Each wheel of a 120 kg robot turns on two bearings held by this part, which also carries the gearmotor. All of it slides into the body from outside as one unit. Positions are from the gearbox's face, outwards.

- Gearbox: pilot 60 mm, 3 high; four M6 threads on a 70 circle, screwed from outside, with a bonded seal, 10 x 1, under each head.
- Coupling: turns inside, 50 across, up to 36.5.
- Bearings: two 6205 (52 x 15), starting at 40 and 76, with a sleeve between their outer rings and a spacer between the inner ones; then a circlip 52 x 2 and a lip seal 35 x 52 x 7.
- Body: bore 82, 12 deep, with its outer face at 36; four M8 screws on 86 x 66.
- Wheel hub: a 138 flange, its back at 103.
- Loads: 3.4 kN on the outer bearing, 2.8 kN on the inner; 72 N m of torque reaction.
- Spray must not enter the body, and the unit must come out after years outdoors.
- 480 a year.

Bearings that share an axle need seats in line, so one straight bore of 52.02 mm takes both bearings and the seal, and is finished in one chucking. That makes it a turned part, in 6061-T6, milled afterwards for holes and flats.

A shoulder with a 44 mm opening stops the inner bearing, and a groove behind the outer one takes the circlip. Below the shoulder the bore opens to 54 for the coupling.

Outside, a pilot of 81.95 fits the body's bore and carries an O-ring groove at 30, inside that bore. The flange is 12 thick. A 66 mm nose reaches to 101, 2 short of the turning hub.

The gearbox screws lie partly under the nose, so four flutes of 12.7 mm let heads and key through. They leave 3.6 mm of wall over the bearing seat, and 2.1 at the circlip groove. Two M6 threads in the flange push the unit out if it sticks.

The part in build123d (millimetres):

```python
"""Bearing housing. Carries both wheel bearings and the gearbox; z = 0 is the gearbox's face."""

import math
from build123d import *

BODY_W = 432
PLATE_T = 8
PILOT_D = 82
PILOT_PLAY = 0.05
LEAD_IN = 0.5
BOLT_PITCH = (86, 66)
BOLT_HOLE = 9
JACK_THREAD, JACK_HOLES = 6, [(-54, 0), (54, 0)]  # two screws in these push the drive out of its seat
GEAR_Y = 188  # the gearbox's output face, from the middle plane
FLANGE_D, FLANGE_FLATS, FLANGE_T, NOSE_D, HOUSING_L, THROAT_D = 124, 98, 12, 66, 101, 44
ROOM_D, THROAT_L = 54, 2.5  # the coupling's room, and the shoulder behind it
ORING_AT, ORING_D, ORING_CORD, ORING_GROOVE = 30, 78.7, 2, 2.65  # O-ring 78 x 2, greased, squeezed 18%
GEAR_PILOT_D, GEAR_PCD, GEAR_HOLE, GEAR_RECESS = 60, 70, 6.4, 4
FLUTE_D, FLUTE_PCD = 12.7, 72  # room for the gearbox screws and their key
BEARING_W = 15
BEARING_PITCH = 36
SEAT_D = 52.02
SEAT_AT = 40
CIRCLIP_T, CIRCLIP_GROOVE, CIRCLIP_D = 2, 2.15, 55  # DIN 472, 52 x 2
PLATE_Y = BODY_W / 2 + PLATE_T
PILOT_L = PLATE_Y - GEAR_Y
CIRCLIP_AT = SEAT_AT + BEARING_PITCH + BEARING_W
BOLTS = [(a * BOLT_PITCH[0] / 2, b * BOLT_PITCH[1] / 2) for a, b in ((1, 1), (-1, 1), (-1, -1), (1, -1))]
UP = (Align.CENTER, Align.CENTER, Align.MIN)


def blend(before, corner, after, radius):
    """Start, middle and end of the arc that rounds a corner."""
    a, b = (before - corner).normalized(), (after - corner).normalized()
    half = math.acos(a.dot(b)) / 2
    reach = radius / math.tan(half)
    return corner + a * reach, corner + (a + b).normalized() * (radius / math.sin(half) - radius), corner + b * reach


def blends(corners):
    """For each corner of a closed outline: its point, or the three points of its arc."""
    at = [Vector(*c[:2]) for c in corners]
    return [blend(at[k - 1], at[k], at[(k + 1) % len(at)], c[2]) if c[2:] and c[2] > 0 else (at[k],) for k, c in enumerate(corners)]


def outline(corners):
    """The face inside a closed outline."""
    turns, edges = blends(corners), []
    for before, turn in zip(turns[-1:] + turns, turns):
        if (turn[0] - before[-1]).length > 1e-6:
            edges.append(Edge.make_line(before[-1], turn[0]))
        if len(turn) == 3:
            edges.append(Edge.make_three_point_arc(*turn))
    return Face(Wire(edges))


def circle_of(count, diameter, start=0):
    angles = [math.radians(start + k * 360 / count) for k in range(count)]
    return [(diameter / 2 * math.cos(a), diameter / 2 * math.sin(a)) for a in angles]


GEAR_SCREWS = circle_of(4, GEAR_PCD)
HOUSING_OUTSIDE = [
    (PILOT_D / 2 - 1, 0), ((PILOT_D - PILOT_PLAY) / 2, 2.5), ((PILOT_D - PILOT_PLAY) / 2, PILOT_L),
    (FLANGE_D / 2 - LEAD_IN, PILOT_L), (FLANGE_D / 2, PILOT_L + LEAD_IN), (FLANGE_D / 2, PILOT_L + FLANGE_T - LEAD_IN), (FLANGE_D / 2 - LEAD_IN, PILOT_L + FLANGE_T),
    (NOSE_D / 2, PILOT_L + FLANGE_T, 1.5), (NOSE_D / 2, HOUSING_L - 1), (NOSE_D / 2 - 1, HOUSING_L)]
HOUSING_INSIDE = [
    (SEAT_D / 2 + LEAD_IN, HOUSING_L), (SEAT_D / 2, HOUSING_L - 1), (SEAT_D / 2, SEAT_AT), (THROAT_D / 2, SEAT_AT),
    (THROAT_D / 2, SEAT_AT - THROAT_L), (ROOM_D / 2, SEAT_AT - THROAT_L), (ROOM_D / 2, GEAR_RECESS), (GEAR_PILOT_D / 2, GEAR_RECESS), (GEAR_PILOT_D / 2, LEAD_IN), (GEAR_PILOT_D / 2 + LEAD_IN, 0)]

with BuildPart() as housing:
    with BuildSketch(Plane.XZ):
        add(outline(HOUSING_OUTSIDE + HOUSING_INSIDE))
        with Locations((ORING_D / 2, ORING_AT)):
            Rectangle(ORING_CORD, ORING_GROOVE, align=(Align.MIN, Align.CENTER), mode=Mode.SUBTRACT)
        with Locations((CIRCLIP_D / 2, CIRCLIP_AT)):
            Rectangle(CIRCLIP_T, CIRCLIP_GROOVE, align=(Align.MAX, Align.MIN), mode=Mode.SUBTRACT)
    revolve(axis=Axis.Z)
    Box(2 * FLANGE_D, FLANGE_FLATS, HOUSING_L, align=UP, mode=Mode.INTERSECT)
    with BuildSketch(Plane.XY.offset(PILOT_L + FLANGE_T)):
        with PolarLocations(FLUTE_PCD / 2, len(GEAR_SCREWS)):
            Circle(FLUTE_D / 2)
    extrude(amount=HOUSING_L, mode=Mode.SUBTRACT)
    with Locations(*GEAR_SCREWS):
        Hole(GEAR_HOLE / 2)
    with Locations(*BOLTS):
        Hole(BOLT_HOLE / 2)
    with Locations(*JACK_HOLES):
        Hole(JACK_THREAD / 2)

result = housing.part
```
